- Holds the air cylinder of a bar clamp, and is set by hand to the bar's width.
- Datum: the cylinder's front face, and the base plate on which the part slides.
- Cylinder: 65.5 mm square, behind the datum, axis 44 mm up. Four M6 screws on a 46.5 mm square reach 13 mm past its face. The 16 mm rod goes forward.
- Base plate: a slot 12 mm wide, 12 deep and 240 long, wider below. A 19 × 9.5 mm bar in there holds the part down by two M6 screws, 44 and 64 mm behind the datum.
- The slot's ends must limit travel to 200 mm.
- An 8 mm ball pin, 118 mm behind the datum and 24 to one side, locks it. It grips 30 mm, of which 19.5 lie in the base plate.
- Fixed rests leave 75 mm of width.
- Thrust on the part: 980 N backward. Chips and oil are about.
- 300 needed yearly.

The cylinder pushes 44 mm above the sliding face, so the part is an L milled from one block of 6061, with no joint at the corner.

- The wall is 15 mm thick, enough for 13 mm of M6 thread, with a 19 mm bore for the rod.
- The foot is 10 mm thick. With 19.5 mm of base plate that makes 29.5 mm, half a millimetre less than the pin's grip.
- The foot ahead of the guide is the weakest section: 980 × 39 / (70 × 10² / 6) = 33 MPa, low for this alloy.
- The tongue is 40 mm long, which leaves 200 mm of travel in the slot. Its length also resists the twist from the pin, which stands 24 mm off centre.
- The tongue is 12.1 mm deep, 0.1 mm more than the slot. The hold-down bar can be tightened fully and the carriage still slides.
- At 70 mm wide it runs between the rests with 2.5 mm a side.

CAD program (FreeCAD, mm):

```python
"""Jaw carriage."""

import math
import FreeCAD as App
import Part
from FreeCAD import Vector


def grid(pitch_u, pitch_v, *centres):
    """The four corners of a rectangle about each centre."""
    return [(u + a * pitch_u / 2, v + b * pitch_v / 2) for u, v in centres or [(0, 0)] for a in (-1, 1) for b in (-1, 1)]


def row(count, pitch, middle=0):
    return [middle + (k - (count - 1) / 2) * pitch for k in range(count)]


CLEAR = {3: 3.4, 4: 4.5, 5: 5.5, 6: 6.6, 8: 9, 10: 11, 12: 13.5, 14: 16}  # clearance holes, ISO 273 medium, but M14 is 0.5 wider
SINK = {4: (8, 5), 5: (10, 7), 6: (11, 7), 8: (14, 9), 10: (18, 11)}  # counterbores: diameter, depth
JAW_STROKE = 50
CLAMP_CYLINDER = (65.5, 95, 46.5, 6, 8, 50, 16, JAW_STROKE)
CLAMP_BASE_T = 24
CARRIAGE_W, CARRIAGE_H, CARRIAGE_FOOT, CARRIAGE_T, CARRIAGE_L, JAW_Z = 70, 73, 10, 15, 130, 44
SLOT_W, TONGUE = 12, (-74, -34, CLAMP_BASE_T / 2 + 0.1)  # the slot's width; the tongue's two ends, from the cylinder's front face, and its depth
TONGUE_Y = (TONGUE[0] + TONGUE[1]) / 2
SLOT_BAR_HOLES = [(0, y) for y in row(2, 20, TONGUE_Y)]
INDEX_D = 8
INDEX_AT = (24, -118)
INDEX_HOLE = INDEX_D + 0.1
WAY = {"X": Vector(1, 0, 0), "Y": Vector(0, 1, 0), "Z": Vector(0, 0, 1)}


def spot(axis, point, at):
    """A point in space from its place along an axis and its other two coordinates, in order."""
    u, v = point
    return {"X": Vector(at, u, v), "Y": Vector(u, at, v), "Z": Vector(u, v, at)}[axis]


def block(x, y, z):
    """A box from its three spans; a single number is a width about the middle."""
    spans = [span if isinstance(span, tuple) else (-span / 2, span / 2) for span in (x, y, z)]
    return Part.makeBox(*(b - a for a, b in spans), Vector(*(a for a, b in spans)))


def holes(shape, axis, points, d, start, end):
    low, length = min(start, end), abs(end - start)
    return shape.cut([Part.makeCylinder(d / 2, length, spot(axis, point, low), WAY[axis]) for point in points])


def sunk_holes(shape, axis, points, size, start, end):
    """Clearance holes with a counterbore at the start, for cap screws."""
    shape = holes(shape, axis, points, CLEAR[size], start, end)
    return holes(shape, axis, points, SINK[size][0], start, start + math.copysign(SINK[size][1], end - start))


def slot(width, y0, y1, z):
    """A round-ended slot face along Y, from end to end."""
    r = width / 2
    a, b = y0 + r, y1 - r
    return Part.Face(Part.Wire([
        Part.LineSegment(Vector(r, a, z), Vector(r, b, z)).toShape(),
        Part.Arc(Vector(r, b, z), Vector(0, y1, z), Vector(-r, b, z)).toShape(),
        Part.LineSegment(Vector(-r, b, z), Vector(-r, a, z)).toShape(),
        Part.Arc(Vector(-r, a, z), Vector(0, y0, z), Vector(r, a, z)).toShape(),
    ]))


def make_jaw_carriage():
    pitch, rod = CLAMP_CYLINDER[2], CLAMP_CYLINDER[6]
    foot = block(CARRIAGE_W, (-CARRIAGE_L, CARRIAGE_T), (0, CARRIAGE_FOOT))
    wall = block(CARRIAGE_W, (0, CARRIAGE_T), (0, CARRIAGE_H))
    tongue = slot(SLOT_W - 0.1, TONGUE[0], TONGUE[1], -TONGUE[2]).extrude(Vector(0, 0, TONGUE[2]))
    carriage = foot.multiFuse([wall, tongue]).removeSplitter()
    carriage = sunk_holes(carriage, "Z", SLOT_BAR_HOLES, 6, CARRIAGE_FOOT, -TONGUE[2])
    carriage = holes(carriage, "Z", [INDEX_AT], INDEX_HOLE, 0, CARRIAGE_FOOT)
    carriage = holes(carriage, "Y", [(0, JAW_Z)], rod + 3, 0, CARRIAGE_T)
    carriage = holes(carriage, "Y", grid(pitch, pitch, (0, JAW_Z)), 6, 0, CARRIAGE_T)
    return carriage.removeSplitter()


result = make_jaw_carriage()
Part.show(result)
```
